Four of these posts stand at the corners of a camera gantry over a conveyor. Heights count from the deck.

- Inner face: two cross beams butt on it, axes 828 and 1,380 mm high. At its foot a gusset, bolted into the slot with one M8 screw, holds the post down on the deck.
- Faces along the travel: ties butt on one, at 20 and 1,380 mm; a light's arm butts on the opposite one, at 506 mm.
- A camera carrier 90 mm high lies between two posts. Its middle must be settable anywhere from 890 to 1,090 mm, then hold. A flat plate ties it to the post's outer face.

Beams, ties and arms are 40 x 40 mm slot 10 profile, carriers 40 mm thick. A cap with a Ø10 peg closes the post's top. A fitter's 150 N push at the top pulls a post with 150 x 1,380 / 290 / 2 = 357 N. The station may stand 1,600 mm high, in clean-room air at 15 to 40 °C with graphite dust. We need 600 a year.

The post has neighbours on all four faces, and one of them must clamp at any height over a 200 mm range. A slot down each face does both. Plain tube would need rows of holes, which set the carrier only in steps.

I saw it from stock 40 x 40 slot 10 profile in 6063-T6 and anodise it. Stock profile needs no die of our own, and the saw cut is the only shaping: no hole is drilled, because every part on its faces grips in a slot. The slots run out at both ends, so nuts and connector heads can slide in.

At 40 mm the post is as thick as the carriers and ties, so its outer face is flush with theirs and a flat plate can bridge the carrier's joint. The length is 1,400 mm: the top beams' axis at 1,380 plus half their height, which brings the ends flush. That leaves 200 mm under the height limit. The Ø10 bore takes the cap's peg.

CAD program (FreeCAD, mm):

```python
"""Upright."""

import FreeCAD as App
import Part
from FreeCAD import Vector

PROFILE, PROFILE_R, PROFILE_BORE = 40, 2, 10
PROFILE_WALL, PROFILE_CELL, CELL_R = 2, 6, 1
SLOT_MOUTH, SLOT_LIP, SLOT_CAVITY, SLOT_SHOULDER, SLOT_FLOOR, SLOT_DEPTH = 10.2, 6, 20, 8.5, 12, 12.5
SLOT_STEP_W, SLOT_STEP_H = 13, 1.2
HALF = PROFILE / 2
HEIGHT = 1400
SIDES = (-1, 1)


def both_sides(half):
    """An outline from its right half, which is listed upward."""
    return [*half, *[(-x, y) for x, y in reversed(half)]]


def rounded_bar(size, radius, length, x=0, y=0):
    """A square bar along z with rounded corners, centred on (x, y, 0)."""
    bar = Part.makeBox(size, size, length, Vector(x - size / 2, y - size / 2, -length / 2))
    upright_edges = [e for e in bar.Edges if e.BoundBox.ZLength > length / 2]
    return bar.makeFillet(radius, upright_edges)


def profile_bar(length):
    """Slot 10 profile, 40 thick, centred on the origin along z."""
    outline = both_sides([(SLOT_FLOOR / 2, -SLOT_DEPTH), (SLOT_CAVITY / 2, -SLOT_SHOULDER), (SLOT_CAVITY / 2, -SLOT_LIP), (SLOT_MOUTH / 2, -SLOT_LIP),
                          (SLOT_MOUTH / 2, -SLOT_STEP_H), (SLOT_STEP_W / 2, -SLOT_STEP_H), (SLOT_STEP_W / 2, 0)])
    points = [Vector(x, HALF + y, -length / 2) for x, y in outline]
    slot = Part.Face(Part.makePolygon(points + points[:1])).extrude(Vector(0, 0, length))
    slots = [slot.rotated(Vector(0, 0, 0), Vector(0, 0, 1), angle) for angle in (0, 90, 180, 270)]

    bore = Part.makeCylinder(PROFILE_BORE / 2, length, Vector(0, 0, -length / 2))

    middle = HALF - PROFILE_WALL - PROFILE_CELL / 2
    corners = [rounded_bar(PROFILE_CELL, CELL_R, length, sx * middle, sy * middle) for sx in SIDES for sy in SIDES]

    return rounded_bar(PROFILE, PROFILE_R, length).cut([*slots, bore, *corners])


length = HEIGHT

result = profile_bar(length)
Part.show(result)
```
